This is the thigh's structure in a walking robot. It joins the drive that turns the leg at the hip to the drive that bends the knee.

Datum: the knee axis where it crosses the leg's centre line; x outward, y back, z up.
- Knee drive: 86 across, housing face at x −25 facing inward, body out to x 42. 64 mm pilot, six M4 on a 76 circle. The shin's cheek turns inward of x −34; its cover comes out to x −18, with a 103 mm opening round the knee axis.
- Hip drive's mount: a plate 88 deep (y ±44), z 142 to 150. Each edge has M4 threads at x ±5.5 and ±13.5 and 4 mm dowels at x ±20.5, all at z 146.
- The hip drive, 86 across, hangs below that plate to z 87.
- Peak loads: 200 N m at the knee; 283 N m about x, 80 N m about y and 80 N m about z from the hip, whose axes cross at z 236.
- Covers leave 55 mm in front and behind. The back one fixes to this piece with two M3 screws at x 8, z 55 and 120, and carries the front one.
- 200 a year, the same for both legs: on the right one it stands turned half round about z.

Both drives nearly fill the thigh, so the metal has to go round them. I mill one piece from 7075-T6: a cup for the knee drive below, and two flanges rising in front of and behind the hip drive to its mount.

The cup's floor is 8 mm thick with the 64 mm pilot, and ends at x −33, 1 mm clear of the shin. Its 87 mm bore leaves a wall of 4.5 mm.

The flanges are 4 mm thick and stand 88.1 apart, so the mount slides in between. At their narrowest they are 31 wide. The 283 N m becomes a push and a pull of 283 / 0.092 = 3.1 kN, or 28 MPa beside a cover screw's hole. The 80 N m about y bends them edgewise to about 63 MPa. The 80 N m about z pushes one flange outward and the other inward with 80 / 0.092 = 0.87 kN; over the 70 mm from the web to the mount's screws that adds up to 96 MPa edgewise. They are weakest flatwise: in a squat, hip and knee can both push at their peaks, and press across the thigh with (283 + 200) / 0.236 = 2.05 kN. Between web and mount each flange takes half of it in an S-bend, 1.02 kN × 33 mm = 34 N m, or about 410 MPa. With the edgewise 63 and 96 MPa that makes about 570 MPa beside the web, and 7075-T6 yields at about 500 MPa, so the flanges as drawn are too weak for all the peaks at once. From z 40 to 102 they must grow outward to 6 mm, but for an 11 mm flat round the cover screw's hole, which stays at 4 mm. The stiffer end then takes 39 N m of the S-bend, or about 210 MPa, and with 106 MPa edgewise the sum is about 320 MPa. The web holds each flange by one edge only, so the corner there sees more, and is the first place to look for cracks. At the top they widen to 49 mm, to reach the outer dowels.

A 5 mm web ties the flanges together and stops at z 76, 11 mm under the hip drive. It has a 52 × 16 slot. Both flanges have M3 holes for the back cover, as either can be the rear one.

CAD program (FreeCAD, mm):

```python
"""Thigh frame. A cup for the knee drive, and two flanges that rise to the hip drive's mount. Here z = 0 lies 350 below the knee axis."""

import math
import FreeCAD as App
import Part
from FreeCAD import Vector

KNEE_Z = 350
THIGH_Z = 492
LARGE = dict(d=86, nose=64, plate=8, screw=4, bolts=6, bolt_circle=76)
CLEARANCE = {4: 4.5}
PRESS = 0.02
RUN = 0.1
SIDE = 44
PLATE = 4
MOUNT_EDGE, MOUNT_SCREWS, MOUNT_DOWELS = 24.5, (-13.5, -5.5, 5.5, 13.5), (-20.5, 20.5)  # along each edge of a drive mount
KNEE_FACE = -25
X, Y = Vector(1, 0, 0), Vector(0, 1, 0)


def circle_of(d, count):
    angles = [math.radians(180 / count + 360 * k / count) for k in range(count)]
    return [(d / 2 * math.cos(a), d / 2 * math.sin(a)) for a in angles]


def holes(places, d, depth):
    """Cylinders that go in from each point, against its outward direction."""
    return [Part.makeCylinder(d / 2, depth, point, way * -1) for point, way in places]


def countersunk(places, m, depth):
    heads = [Part.makeCone(1.12 * m, 0.12 * m, m, point, way * -1) for point, way in places]
    return holes(places, CLEARANCE[m], depth) + heads


def lead_in(point, way, d):
    """Chamfers the mouth of a bore that opens along way."""
    return Part.makeCone(d / 2 + 0.4, d / 2 - 0.1, 0.5, point, way * -1)


def drive_seat(face, size):
    """Pilot bore and bolt circle in a plate that a drive's front face bears on."""
    back = face - X * size["plate"]
    bolts = [(back + Vector(0, y, z), X * -1) for z, y in circle_of(size["bolt_circle"], size["bolts"])]
    return [
        *holes([(back, X * -1)], size["nose"], size["plate"]),
        lead_in(face, X, size["nose"]),
        *countersunk(bolts, size["screw"], size["plate"]),
    ]


KNEE = Vector(KNEE_FACE, 0, KNEE_Z)
THIGH_POSTS = [(8, z) for z in (405, 470)]


def mount_screws(along=MOUNT_SCREWS):
    """The screws that hold a drive mount between two side plates."""
    z = THIGH_Z + LARGE["plate"] / 2
    return [(Vector(x, side * (SIDE + PLATE), z), Y * side) for side in (-1, 1) for x in along]


def mount_dowels():
    """They locate the mount and take its shear. Each is tight in the side plate, and can be knocked through into the mount to part them."""
    return mount_screws(MOUNT_DOWELS)


r, top, web, inner = SIDE + PLATE, THIGH_Z + LARGE["plate"], -9, SIDE + RUN / 2
thick = 5  # of the web

# The cup, still solid
start = KNEE_FACE - LARGE["plate"]
cup = Part.makeCylinder(r, web + thick - start, Vector(start, 0, KNEE_Z), X)

# The web, with a slot and a round-cornered notch between the flanges
slot = Part.Wire([
    Part.LineSegment(Vector(web, -18, 404), Vector(web, 18, 404)).toShape(),
    Part.Arc(Vector(web, 18, 404), Vector(web, 26, 412), Vector(web, 18, 420)).toShape(),
    Part.LineSegment(Vector(web, 18, 420), Vector(web, -18, 420)).toShape(),
    Part.Arc(Vector(web, -18, 420), Vector(web, -26, 412), Vector(web, -18, 404)).toShape(),
])
slot = Part.Face(slot).extrude(X * thick)
notch = Part.makeBox(thick, 2 * inner, 445 - 426, Vector(web, -inner, 426))
corners = [e for e in notch.Edges if e.BoundBox.XLength > thick / 2 and e.CenterOfMass.z < 427]
notch = notch.makeFillet(8.5, corners)
wall = Part.makeBox(thick, 2 * r, 435 - KNEE_Z, Vector(web, -r, KNEE_Z)).cut([slot, notch])

# The flanges
flanges = []
for start, end, low in [(web, 22, KNEE_Z), (-MOUNT_EDGE, MOUNT_EDGE, 452)]:
    points = [(inner, low), (r, low), (r, top), (inner + 0.6, top), (inner, top - 0.6), (inner, low)]
    profile = Part.makePolygon([Vector(start, y, z) for y, z in points])
    flange = Part.Face(profile).extrude(X * (end - start))
    flanges += [flange, flange.mirror(Vector(0, 0, 0), Y)]

frame = cup.multiFuse([wall, *flanges]).removeSplitter()

posts = [(Vector(x, side * r, z), Y * side) for x, z in THIGH_POSTS for side in (-1, 1)]
frame = frame.cut(holes([(Vector(0, 0, KNEE_Z), X)], LARGE["d"] + 1, -KNEE_FACE))
frame = frame.cut(drive_seat(KNEE, LARGE))
frame = frame.cut([
    *holes(mount_screws(), CLEARANCE[4], PLATE),
    *holes(mount_dowels(), 4 - PRESS, PLATE),
    *holes(posts, 3, PLATE),
])

result = frame.removeSplitter()
Part.show(result)
```
